A visor hangs on its helmet by two upright hinges, and the wearer takes it off by pulling the pin out of each with bare fingers.

Each hinge has three knuckles in line, 69 mm high together, with a 4.8 mm bore. The top and bottom ones are 17.1 mm high and rolled from 1.2 mm sheet, the middle one is 34 mm high and rolled from 1.6 mm. The pin goes in from above, blind, while the other hand holds the visor. Only its weight keeps it there, as the hinge leans from 15 degrees forward to 52 degrees back. It may turn freely, and must not drop through at any angle.

The middle knuckle pulls across it with up to 380 N. Outdoor use, wiped with oil. 1,200 a year.

Hard-drawn low-carbon steel wire, 4.5 mm thick, leaves 0.3 mm of play in the bore. The middle knuckle loads it in double shear: 380 / (2 x 15.9 mm²) = 12 MPa, which is little. Bending decides. With the pull spread evenly along the knuckles, and gaps of 0.4 mm between them, the moment is 380 x (34 + 2 x 17.1 + 4 x 0.4) / 8 = 3,316 N·mm, and on a section modulus of 8.95 mm³ that makes 371 MPa. Soft mild steel yields at 235 MPa, so a soft pin could bend and jam in the bore. The wire is therefore ordered hard-drawn, with a yield point of at least 500 MPa, over a third more than the bending asks.

The grip and the stop are one feature, an eye bent from the same wire, 17 mm across outside. Its underside rests on the top of the hinge, and 72 mm of shank below it reaches 3 mm past the last knuckle.

An open hook could slip over the knuckle's 1.2 mm wall and let the pin sink. So the eye is closed: the last bend is tighter, at 4.5 mm radius against 6.25 mm, and tucks the end to within 0.6 mm of the shank. A bender can do that, but cannot butt the end square against the shank. The tightest inside radius is half the wire's diameter, which this wire takes cold, as it is low in carbon. It must not be heated for the bend, as the shank has to remain hard where the middle knuckle pulls.

A 0.5 mm chamfer on the tip helps it find the knuckles.

The model, in CadQuery:

```python
"""Hinge pin."""

import math

import cadquery as cq

PIN_D = 4.5  # hard-drawn low-carbon steel wire, yield point at least 500 MPa, bent cold
PIN_LENGTH = 80.5
PIN_CHAMFER = 0.5
LOOP_R = 6.25
TUCK_R, TUCK_ARC = 4.5, 140  # closes the eye, so it stops on the knuckle however it is turned; the bender can't butt the end square

tuck_x = 2 * LOOP_R - TUCK_R
tuck_z = PIN_LENGTH - (LOOP_R - TUCK_R)


def tuck_point(angle):
    a = math.radians(angle)
    return (tuck_x + TUCK_R * math.cos(a), tuck_z - TUCK_R * math.sin(a))


path = (
    cq.Workplane("XZ")
    .moveTo(0, 0)
    .lineTo(0, PIN_LENGTH)
    .threePointArc((LOOP_R, PIN_LENGTH + LOOP_R), (2 * LOOP_R, PIN_LENGTH))
    .lineTo(2 * LOOP_R, tuck_z)
    .threePointArc(tuck_point(TUCK_ARC / 2), tuck_point(TUCK_ARC))
)

result = (
    cq.Workplane("XY")
    .circle(PIN_D / 2)
    .sweep(path)
    .faces("<Z")
    .edges()
    .chamfer(PIN_CHAMFER)
)
```
